Two acetal plates, each 2.5 mm thick, stand either side of a winch drum with their inner faces 50.6 mm apart. This part ties them together at their lower end, where each has a 3.0 mm through hole. It also stops a tether guide from turning: the guide travels 31 mm on a screw whose axis lies parallel, 22 mm away, and an open fork on its 8.4 mm wide arm straddles this part. The fork will be cut 0.3 mm wider than whatever it straddles. A jam can push sideways at mid-span with about 21 N before the guide's arm gives. Everything runs flooded, in fresh or salt water, and 5,000 are needed a year.

The fork slides on it in salt water, so it is ground stainless 316 bar, 4 mm across, used as bought over the 50.6 mm between the plates. Only the ends are turned.

Each end is a spigot 2.5 mm long, as deep as the plate. It is turned to 3.08 mm and presses into the 3.0 mm hole, so no nut or clip stands out. The step from 4 to 3.08 mm leaves a shoulder of 0.46 mm all round, and the two shoulders set the distance between the plates. A 3 mm rod would have no shoulder to do that.

Strength is easily met: 21 N at mid-span gives 21 x 50.6 / 4 = 266 N mm, or 42 MPa in a 4 mm round. It bends by about 0.02 mm, far less than the fork's play. The ends have 0.3 mm chamfers to start them in the holes.

CAD program (build123d, mm):

```python
"""Guide rod."""

from build123d import *

CHEEK_AT = 25.3
CHEEK_T = 2.5
ROD_D = 4
SPIGOT_D = 3.08
EDGE = 0.3


def outline(points, r=0, on=Plane.XY):
    """A polygon with its corners rounded to r, facing along the plane's normal."""
    turn = sum(a[0] * b[1] - b[0] * a[1] for a, b in zip(points, [*points[1:], points[0]]))
    face = Face(Wire.make_polygon(points if turn > 0 else points[::-1]))
    return on * (face.fillet_2d(r, face.vertices()) if r else face)


def profile(*points):
    """A half section (radius, z) to revolve about z; a third number rounds that corner."""
    face = outline([point[:2] for point in points])
    for *corner, r in (point for point in points if len(point) > 2):
        face = face.fillet_2d(r, face.vertices().sort_by_distance(corner)[:1])
    return Plane.XZ * face


def shaft_profile(steps, edge=EDGE):
    """A turned outline from steps (d, from z, to z), with its two ends chamfered."""
    points = [p for d, z0, z1 in steps for p in ((d / 2, z0), (d / 2, z1))]
    (r0, z0), (r1, z1) = points[0], points[-1]
    return profile((0, z0), (r0 - edge, z0), (r0, z0 + edge), *points[1:-1], (r1, z1 - edge), (r1 - edge, z1), (0, z1))


end = CHEEK_AT + CHEEK_T
with BuildPart() as guide:
    revolve(shaft_profile([(SPIGOT_D, -end, -CHEEK_AT), (ROD_D, -CHEEK_AT, CHEEK_AT), (SPIGOT_D, CHEEK_AT, end)]), Axis.Z)

result = guide.part
```
